Between a small motor's pinion and the gear on its output screw we need an intermediate gear that meshes with both. It runs free on a fixed, hardened 3 mm pin at up to 2,550 rpm, greased once for life.

Two washers bound it, 11 mm apart; count z from the front one. The output gear has 46 teeth, stands 16.25 mm from the pin and lies from z 0.25 to 4.25. The motor pinion has 14 teeth with a profile shift of +0.3, stands 12 mm away and lies from z 6.35 to 11.35. Both are module 0.5, 20 degrees. The output gear is 24 mm over its tips.

In work the meshes carry 17 N on the output side and 12 N on the motor side. In a stall it's 122 and 83 N. 10,000 a year.

The centre distances set the teeth. Toward the output it has 65 - 46 = 19, toward the motor 48 - 14 = 34. The 34 are shifted by -0.3 to match the pinion and keep the 12 mm.

The large wheel is 17.7 mm across, and its tips overlap the output gear's seen along the pin. So the small gear is 6.5 mm long, which puts the wheel 2.5 mm behind the output gear. The wheel is 4 mm wide. Together they make 10.5 mm and leave 0.5 mm of end play between the washers.

Two stepped gears with a plain bore suit a powder press, so both are one piece of sintered steel, with no joint to slip. It is hardened, and the bore is honed to 3.03 mm. Oil in the pores feeds the pin. Along their flanks the teeth carry 18 and 13 N in work, at worst nearly opposite ways and 6.5 mm apart, so they tilt the gear on its pin. 31 N × 3.25 mm is about 100 N mm, and on 3 × 10.5 mm that puts only some 2 MPa on the bore's ends. Under the small gear's teeth 2.6 mm of wall remains.

The part in CadQuery (millimetres):

```python
"""Cluster gear. z = 0 is the small gear's front end, 0.25 mm behind the front washer when the end play is shared evenly."""

import cadquery as cq
from math import acos, cos, degrees, pi, radians, sin, tan

MODULE, PRESSURE_ANGLE, THINNING = 0.5, 20, 0.04  # each tooth is thinned for backlash
WHEEL_TEETH = 34
SHIFT = 0.3
CLUSTER_TEETH = 19
CLUSTER_PINION_W = 6.5
WHEEL_W = 4
PIN_D = 3
PIN_PLAY = 0.03


def polar(r, angle):
    return (r * cos(radians(angle)), r * sin(radians(angle)))


def teeth(count, shift=0):
    """Involute teeth, each flank in two arcs, with round roots; the first tooth points along +x."""
    pitch_r = MODULE * count / 2
    base_r = pitch_r * cos(radians(PRESSURE_ANGLE))
    tip_r, root_r = pitch_r + MODULE * (1 + shift), pitch_r - MODULE * (1.25 - shift)
    thickness = MODULE * (pi / 2 + 2 * shift * tan(radians(PRESSURE_ANGLE))) - THINNING

    def half_angle(r):
        rolled = [tan(a) - a for a in (radians(PRESSURE_ANGLE), acos(min(base_r / r, 1)))]
        return degrees(thickness / 2 / pitch_r + rolled[0] - rolled[1])

    foot_r = root_r + 0.3 * MODULE
    radii = [foot_r + (tip_r - foot_r) * k / 4 for k in range(5)]
    outline = cq.Workplane("XY").moveTo(*polar(foot_r, -half_angle(foot_r)))
    for k in range(count):
        turn = 360 * k / count
        rise, fall = [[polar(r, turn + side * half_angle(r)) for r in radii] for side in (-1, 1)]
        outline = (
            outline.threePointArc(rise[1], rise[2])
            .threePointArc(rise[3], rise[4])
            .threePointArc(polar(tip_r, turn), fall[4])
            .threePointArc(fall[3], fall[2])
            .threePointArc(fall[1], fall[0])
            .threePointArc(
                polar(root_r, turn + 180 / count),
                polar(foot_r, turn + 360 / count - half_angle(foot_r)),
            )
        )
    return outline.close()


wheel = teeth(WHEEL_TEETH, -SHIFT).extrude(WHEEL_W).translate((0, 0, CLUSTER_PINION_W))
bore = cq.Workplane("XY").circle((PIN_D + PIN_PLAY) / 2).extrude(CLUSTER_PINION_W + WHEEL_W)

result = teeth(CLUSTER_TEETH).extrude(CLUSTER_PINION_W).union(wheel).cut(bore)
```
